Lower half of a removable boat battery. It slides into a well that measures 116.8 x 39.8 mm at the floor and 117.7 x 40.7 mm at 29 mm height, where a permanently closed lid takes over: 117 x 40 mm with 6.5 mm corners, and a 1 mm outer rim, 1.4 mm deep. Heights are from the well's floor. One end of the well has a keyway 1.9 mm deep, which ends 3 mm above the floor; it is 7.7 mm wide at 29 mm height and 6.9 mm at its foot. Centred 44 mm towards that end, a plinth of 19.2 x 14.2 mm at its foot, tapering 8° per side, rises 7 mm and bears a plug 1.5 mm higher. The matching socket, 10.2 x 5.2 x 12 mm, is keyed by two corners of 2.3 mm radius on the side towards the battery's middle. It starts at 8.6 mm and has a 1.5 mm flange at 17 mm with 2.2 x 6.5 mm thread-forming screws 10 mm to each side. Inside go 255 g of cells, 31 x 81 x 36 mm. Some water may lie in the well. Each boat comes with four batteries, so 16,000 a year.

The tub must be light, watertight and joined for good to its lid. It is injection moulded in ABS, which welds well by ultrasound, with 2 mm walls and 1° of draft. It clears the well by about 0.4 mm on each side.

Its rim carries a thin lip that finds its place inside the lid. A 0.4 mm ridge on top of the lip melts first and makes the weld.

A rib 7 mm wide and 1.9 mm proud fits the keyway, so the battery goes in one way round only. The floor rises into a hood over the plinth, with 0.3 mm of side play. It traps air there, which holds water in the well away from the contacts.

The socket is fitted from inside, onto two bosses that end at 17 mm height. Its body is bedded in sealant, which closes the 0.1 mm gap round it in the hood's roof; without that the tub would leak. Pulling the battery off its plug draws the flange against the bosses, and screws take the push.

CAD program (build123d, mm):

```python
"""Pack tub."""

import math
from build123d import *

SMALL_PILOT = 1.7
PACK_L = 117
PACK_W = 40
PACK_SEAM = 29
PACK_WALL = 2
KEY_W = 7
KEY_H = 1.9
WELD_RIDGE = 0.4                   # height of the energy director on the lip, before the weld
PLUG_Y = -44
PLUG_W = 10.2
PLUG_T = 5.2
PLUG_PROUD = 1.5
PLINTH_H = 7
PLUG_EARS = (-10, 10)
EAR_BOSS = 4.8
SOCKET_SEAT = 17
SOCKET_Z = PLINTH_H + PLUG_PROUD + 0.1


def oblong(x0, x1, y0, y1, r=0):
    return [(x0, y0, r), (x1, y0, r), (x1, y1, r), (x0, y1, r)]


def outline(plan, inset=0, z=0):
    """A plan as a wire of lines and arcs, set in by inset."""
    corners = []
    for k, (x, y, r) in enumerate(plan):
        here = Vector(x, y, z)
        come, go = (here - Vector(*plan[k - 1][:2], z)).normalized(), (Vector(*plan[(k + 1) % len(plan)][:2], z) - here).normalized()
        turn = math.atan2(come.cross(go).Z, come.dot(go))
        inward = Vector(-come.Y - go.Y, come.X + go.X).normalized()
        here += inward * (inset / math.cos(turn / 2))
        radius = max(r - math.copysign(1, turn) * inset, 0.4) if r else 0
        reach, sag = radius * abs(math.tan(turn / 2)), math.copysign(radius / math.cos(turn / 2) - radius, turn)
        corners.append((here - come * reach, here + inward * sag, here + go * reach))
    edges = []
    for (a, m, b), after in zip(corners, corners[1:] + corners[:1]):
        if (a - b).length > 1e-6:
            edges.append(Edge.make_three_point_arc(a, m, b))
        edges.append(Edge.make_line(b, after[0]))
    return Wire(edges)


def slab(plan, z0, z1, draft=0, inset=0):
    """A plan raised from z0 to z1, narrowing towards z1 by the draft."""
    if not draft:
        return Solid.extrude(Face(outline(plan, inset, z0)), (0, 0, z1 - z0))
    return Solid.make_loft([outline(plan, inset, z0), outline(plan, inset + abs(z1 - z0) * math.tan(math.radians(draft)), z1)], ruled=True)


def block(x0, x1, y0, y1, z0, z1, draft=0, r=0):
    return slab(oblong(min(x0, x1), max(x0, x1), min(y0, y1), max(y0, y1), r), z0, z1, draft)


def peg(start, end, d, draft=0):
    """A round of diameter d at start, narrowing towards end by the draft."""
    way = Vector(end) - Vector(start)
    at = Plane(origin=start, z_dir=way)
    if not draft:
        return Solid.make_cylinder(d / 2, way.length, at)
    return Solid.make_cone(d / 2, d / 2 - way.length * math.tan(math.radians(draft)), way.length, at)


def post(x, y, z0, z1, d, draft=0):
    return peg((x, y, z0), (x, y, z1), d, draft)


def eased(solid, end, radius):
    """The solid with the edges of its lowest (0) or highest (-1) face rounded."""
    return solid.fillet(radius, solid.faces().sort_by(Axis.Z)[end].edges())


def boss(x, y, top, root, d):
    """A screw boss of diameter d at its free end."""
    return post(x, y, top, root, d, -0.6)


PACK_PLAN = oblong(-PACK_W / 2, PACK_W / 2, -PACK_L / 2, PACK_L / 2, 6.5)
KEY_PLAN = oblong(-KEY_W / 2, KEY_W / 2, -PACK_L / 2 - KEY_H, -PACK_L / 2 + 1.5, 1.2)


def plinth(grow, top):
    """The form of the well's plinth up to top, larger by grow on each side. It shapes the hood and the recess under it, which keeps its air like a diving bell."""
    return slab(oblong(-10, 10, PLUG_Y - 7.5, PLUG_Y + 7.5, 4.5), -3, top, 8, -grow)


def plug_body(z0, z1, gap=0):
    """The outline of the packs' connector, keyed by two round corners."""
    w, t = PLUG_W / 2 + gap, PLUG_T / 2 + gap
    return slab([(-w, -t, 0.5), (w, -t, 0.5), (w, t, 2.3), (-w, t, 2.3)], z0, z1)


def pack_tub_form(depth):
    return eased(slab(PACK_PLAN, PACK_SEAM, depth, 1, depth), 0, 3 - depth)


lip, roof = PACK_SEAM + 1.4, SOCKET_Z + PLUG_PROUD
with BuildPart() as tub:
    add([pack_tub_form(0), slab(KEY_PLAN, PACK_SEAM, 5, 1), slab(PACK_PLAN, PACK_SEAM, lip, 0, 1.1)])  # key rib, welding lip
    add([pack_tub_form(PACK_WALL), slab(PACK_PLAN, PACK_SEAM, lip + 1, 0, PACK_WALL)], mode=Mode.SUBTRACT)
    add(slab(PACK_PLAN, lip, lip + WELD_RIDGE, 35, 1.15) - slab(PACK_PLAN, lip, lip + WELD_RIDGE, -35, 1.95))
    add(plinth(0.3 + PACK_WALL, roof + PACK_WALL) & block(-20, 20, -60, 0, 1, 20))
    add([boss(x, PLUG_Y, SOCKET_SEAT, 1, EAR_BOSS) for x in PLUG_EARS])
    add([plinth(0.3, roof), Pos(0, PLUG_Y) * plug_body(0, 20, 0.1), *(post(x, PLUG_Y, SOCKET_SEAT - 5.6, SOCKET_SEAT, SMALL_PILOT) for x in PLUG_EARS)], mode=Mode.SUBTRACT)

result = tub.part
```
